Round the top of a warehouse robot's body runs a shallow tray with signal lamps in its four corners, and this part is the tray's outer wall. Taking the underside of the tray's floor as datum, the floor is a steel sheet of 597 × 837 mm with 43.5 mm corners, the lid's upper face lies at 30 mm and its edge at 2.3 mm inside the body's outline of 600 × 840 mm, and the lamp lenses stand from 8 to 23 mm, flush with that outline, and reach 88 mm from each corner along both sides; from there their ends spread inward at 45 degrees, to 89.4 mm at 1.5 mm inside the outline. The lenses are pushed in from outside, passers-by touch the wall and racks may graze it, and 100 are needed a year.

The wall fills the 1.5 mm between the floor's edge and the body's outline, so it is a strip of 1.5 mm sheet, 30 mm high and about 2.8 m long. I cut it flat by laser with the lamp windows in it, roll the four corners to 45 mm outside and close it with one butt weld. The seam lies in the middle of the right side, away from the windows and the bends, with a 0.2 mm root gap. The ring is then welded to the floor, which holds it in shape, and painted.

Each window wraps a corner and runs 90 mm along both sides. It is 16.2 mm high, 0.6 mm more than the lens above and below. That leaves bands of 7.4 mm below and 6.4 mm above, which keep the ring in one piece while it is rolled.

The top edge ends level with the lid, with a 0.8 mm gap between them. The outer edges are broken 0.3 mm for the hands that touch them.

CAD program (build123d, mm):

```python
"""Band rim. Heights count from the ground; the underside of the tray's floor lies at z = 248."""

from functools import cache
from build123d import *

SIDES = (-1, 1)
STANDING = (Align.CENTER, Align.CENTER, Align.MIN)


def four(x, y):
    return [(sx * x, sy * y) for sy in SIDES for sx in SIDES]


EDGE_BREAK = 0.3  # on cut edges that a hand meets
WIDTH, LENGTH, CORNER_R = 600, 840, 45
BAND_Z = 248
BAND_TOP = 278
SKIN = 1.5  # cover sheet
SEAM = 0.2  # root gap of the band's butt weld on the right side
LIGHT_Z, LIGHT_H, LIGHT_REACH, LIGHT_PLAY = 256, 15, 90, 0.6


def level(z):
    return Plane.XY.offset(z)


def cut_edges(part, inset=0):
    """The edges of a strip that is rolled round the plan, on its face that lies so far inside."""
    plan = rounded(WIDTH - 2 * inset, LENGTH - 2 * inset, CORNER_R - inset).wire()
    edges = [e for f in part.faces() if all(plan.distance_to((v.X, v.Y, 0)) < SKIN / 2 for v in f.vertices()) for e in f.edges()]
    return ShapeList(e for e in edges if edges.count(e) == 1)


def rounded(w, l, r, z=0, at=(0, 0)):
    with BuildSketch(level(z)) as sketch:
        with Locations(at):
            RectangleRounded(w, l, r)
    return sketch.sketch


def rolled(w, l, r, z0, z1):
    """A strip rolled round the plan."""
    with BuildPart() as part:
        with BuildSketch(level(z0)):
            RectangleRounded(w, l, r)
            RectangleRounded(w - 2 * SKIN, l - 2 * SKIN, r - SKIN, mode=Mode.SUBTRACT)
        extrude(amount=z1 - z0)
    return part.part


def spun(x, y, z, angle):
    return Location((x, y, z), (0, 0, angle))


CORNERS = [spun(*polar_at, 0, angle) for polar_at, angle in zip(four(WIDTH / 2 - CORNER_R, LENGTH / 2 - CORNER_R), (180, 270, 90, 0))]
LIGHT_LEG = LIGHT_REACH - CORNER_R


@cache
def make_band_rim():
    with BuildPart() as part:
        add(rolled(WIDTH, LENGTH, CORNER_R, BAND_Z, BAND_TOP))
        with Locations(*CORNERS), Locations((-LIGHT_LEG, -LIGHT_LEG, LIGHT_Z - LIGHT_PLAY)):
            Box(2 * LIGHT_REACH, 2 * LIGHT_REACH, LIGHT_H + 2 * LIGHT_PLAY, align=Align.MIN, mode=Mode.SUBTRACT)
        chamfer(cut_edges(part), EDGE_BREAK)
        with Locations((WIDTH / 2, 0, BAND_Z)):
            Box(4 * SKIN, SEAM, BAND_TOP - BAND_Z, align=STANDING, mode=Mode.SUBTRACT)
    return part.part


result = make_band_rim()
```
